- This gear takes the first reduction, 4:1, between a servo and the hollow centre gear of a robot's base reducer.
- Datum: the reducer's mounting face, z = 0; all on the base's turning axis.
- Driving pinion: 20 teeth, module 2, 20° pressure angle, 100 mm off the axis, teeth from z = 23 to 37.
- Shaft: hollow, seat Ø70.05, shoulder at z = 24, with a 5 × 5 × 10 key standing 2 mm out.
- A bearing begins at z = 38. The chamber round the gear is Ø174.
- Load: 38 N·m at peak, about 1,140 rpm, reversing all day.
- Runs in grease. One per robot, 2,000 a year.

A 4:1 ratio with a 20-tooth pinion means 80 teeth. At module 2 the centres come to (20 + 80) × 2 / 2 = 100 mm, as required, and the tips to Ø164, which leaves 5 mm to the chamber wall.

- The teeth are 12 wide, from z = 24 to 36. The pinion overlaps them by 1 mm at each end, and 2 mm remain to the bearing.
- Peak tooth force is 38 / 0.08 = 475 N, or about 45 MPa at the root. Wear decides, not strength, so the 16MnCr5 is case-hardened after hobbing.
- The bore is ground to Ø70 after hardening and pressed on with 0.05 mm. The broached keyway backs up the press when the drive reverses.
- The body stays a plain disc, simple to turn and to hob.

CAD program (CadQuery, mm):

```python
"""Centre wheel."""

import math
import cadquery as cq


def polar(radius, angle):
    return (radius * math.cos(math.radians(angle)), radius * math.sin(math.radians(angle)))


PRESSURE_ANGLE = math.radians(20)
BACKLASH = 0.06


def half_gap(module, teeth, radius, backlash=BACKLASH):
    """Half the angle of an involute tooth gap at a radius."""
    base = module * teeth / 2 * math.cos(PRESSURE_ANGLE)
    roll = math.acos(base / max(radius, base))
    return (math.pi / 2 + backlash) / teeth + math.tan(roll) - roll - math.tan(PRESSURE_ANGLE) + PRESSURE_ANGLE


def gaps(module, teeth, z0, z1):
    """The gaps between involute teeth from z0 to z1, one of the teeth on +x."""
    radius = module * teeth / 2
    root, tip = radius - 1.25 * module, radius + 1.05 * module
    foot = max(radius * math.cos(PRESSURE_ANGLE), root + 0.2 * module)
    radii = (root, foot, (foot + tip) / 2, tip)
    left = [polar(r, math.degrees(half_gap(module, teeth, r))) for r in radii]
    right = [(x, -y) for x, y in left]
    gap = (
        cq.Workplane("XY", origin=(0, 0, z0))
        .moveTo(*right[0])
        .lineTo(*left[0])
        .lineTo(*left[1])
        .threePointArc(left[2], left[3])
        .lineTo(tip + module, 0)
        .lineTo(*right[3])
        .threePointArc(right[2], right[1])
        .close()
        .extrude(z1 - z0)
        .val()
    )
    return cq.Workplane("XY").polarArray(0, 180 / teeth, 360, teeth).eachpoint(lambda loc: gap.moved(loc))


MODULE, TEETH = 2, 80
Z0, Z1 = 24, 36
TIP_D = MODULE * (TEETH + 2)
WHEEL_SEAT = 70
EDGE = 0.4

# A broached keyway on +x for a square DIN 6885 A key
KEY_WIDTH, KEY_DEPTH = 5, 3
KEYWAY_OUT = WHEEL_SEAT / 2 + KEY_WIDTH - KEY_DEPTH + 0.2

blank = (
    cq.Workplane("XY", origin=(0, 0, Z0))
    .circle(TIP_D / 2)
    .circle(WHEEL_SEAT / 2)
    .extrude(Z1 - Z0)
    .faces("<Z or >Z")
    .edges()
    .chamfer(EDGE)
)
keyway = cq.Workplane("XY", origin=(0, 0, Z0)).box(KEYWAY_OUT, KEY_WIDTH, Z1 - Z0, centered=(False, True, False))

result = blank.cut(keyway).cut(gaps(MODULE, TEETH, Z0, Z1))
```
